At the back of a winder's housing, the sheet floor and the rear lid meet in a corner and need something to be screwed to. Your part stands out from the inner face of an upright steel side plate. Datum: that face. The floor lies beneath the part and takes one M4 screw from below, 33 mm from the datum and 6 mm in front of the lid. The lid lies behind it and takes one M4 screw from the rear, 58 mm from the datum and 6 mm above the floor. Floor and lid are at right angles and end 0.5 mm short of the side plate, and both must lie flat on the part. The floor carries a battery and a circuit board; allow 100 N for knocks. The lid is opened for service, so its thread must last. The other side plate needs the mirror image. Two per housing, 600 a year.

Two sheets at right angles ask for two flat faces at right angles, which square bar has from the mill. I saw 12 mm bar in S235 to 70 mm, so 12 mm remain beyond the lid's screw.

Two M4 threads cross the bar, one at 33 mm for the floor and one at 58 mm for the lid. They lie 25 mm apart, so the screws cannot meet. Each has 12 mm of thread, three diameters, which stands repeated opening far better than a thread in sheet would.

A knock of 100 N at the outer screw bends the bar with 5.8 N m at the weld: 5,800 / 288 mm³ = 20 MPa. Weld the bar along its top and front only, since a bead beneath or behind it would hold the floor or the lid off. The upright bead in front, 12 mm long with a throat of 2 mm, bears the knock even alone: 5,800 / 48 mm³ = 121 MPa, about half the yield of S235.

Both threads go right through. The bar can therefore be turned over for the opposite side plate, and one piece serves left and right.

The part in CadQuery (millimetres):

```python
"""Rear bar. Origin on the side plate's inner face, in the middle of the bar's end.

The bar runs toward -x; the lid lies toward +y and the floor toward -z.
BOX_X (the side plate) and the screws' X are measured from the middle of the housing.
"""

import cadquery as cq

BOX_X = 198
REAR_BAR_W, REAR_BAR_L, REAR_SCREW_X, FLOOR_SCREW_X = 12, 70, 140, 165

bar = (
    cq.Workplane("XY", origin=(-REAR_BAR_L, 0, 0))
    .box(REAR_BAR_L, REAR_BAR_W, REAR_BAR_W, centered=(False, True, True))
    .faces(">Y")
    .workplane(origin=(REAR_SCREW_X - BOX_X, 0, 0))
    .hole(4)
    .faces(">Z")
    .workplane(origin=(FLOOR_SCREW_X - BOX_X, 0, 0))
    .hole(4)
)

result = bar
```
